The stepper's post stands on the front floor bar, and the centre beam butts against the back of that bar. Design the piece that ties post and beam together in the corner between them. The beam's top is flat, 50 mm wide and level with the post's foot. The post's rear face is 50 mm wide. Measured from that corner, a 50 mm wide bracket leaves the post at 51 mm height and should rest on your part. A pulley rim comes to 28.5 mm behind the post. A magnet, 8 mm across and 3 mm thick, sits on the left side, 9 mm behind the post and 39 mm up, with its outer face 28 mm from the centre plane. The axle pushes the post rearward with up to 5.6 kN, 78 mm above the beam. We build 50,000 a year.

The axle's push makes up to 5.6 kN × 78 mm = 437 N·m at the post's foot, which would twist the thin-walled floor bar. A short upright of 50 × 25 × 2 mm tube in S355 carries it straight into the beam's top.

It stands against the post over its full width and is welded to post, beam and bracket. The 25 mm depth leaves 3.5 mm to the pulley at its nearest. The 50 mm width puts the tube's side 25 mm from the centre plane, so a 3 mm magnet glued there has its face at 28 mm. Outside corners of 2.5 mm leave 20 mm of flat side, enough for the 8 mm magnet. The length of 51 mm brings the top just under the bracket. Two square saw cuts make the part, with no holes and no tool of its own.

CAD program (CadQuery, mm):

```python
"""Brace, upright as it stands; z runs up and y rearward.

The origin is the centre of the tube's foot: on the beam's top, 12.5 mm behind the post's rear face.
BAR_TOP and BRACKET_TOP are heights above the floor; the beam's underside lies FOOT_WALL above it.
"""

import cadquery as cq

TUBE_W, TUBE_H, TUBE_WALL, TUBE_R = 50, 25, 2, 2.5
FOOT_WALL = 2.5
BAR_TOP = FOOT_WALL + TUBE_H
BRACKET_TOP = 84.5
BRACKET_T = 6
w = TUBE_W
h = TUBE_H
length = BRACKET_TOP - BRACKET_T - BAR_TOP

bore = (
    cq.Workplane("XY")
    .rect(w - 2 * TUBE_WALL, h - 2 * TUBE_WALL)
    .extrude(length)
    .edges("|Z")
    .fillet(TUBE_R - TUBE_WALL)
)

result = (
    cq.Workplane("XY")
    .rect(w, h)
    .extrude(length)
    .edges("|Z")
    .fillet(TUBE_R)
    .cut(bore)
)
```
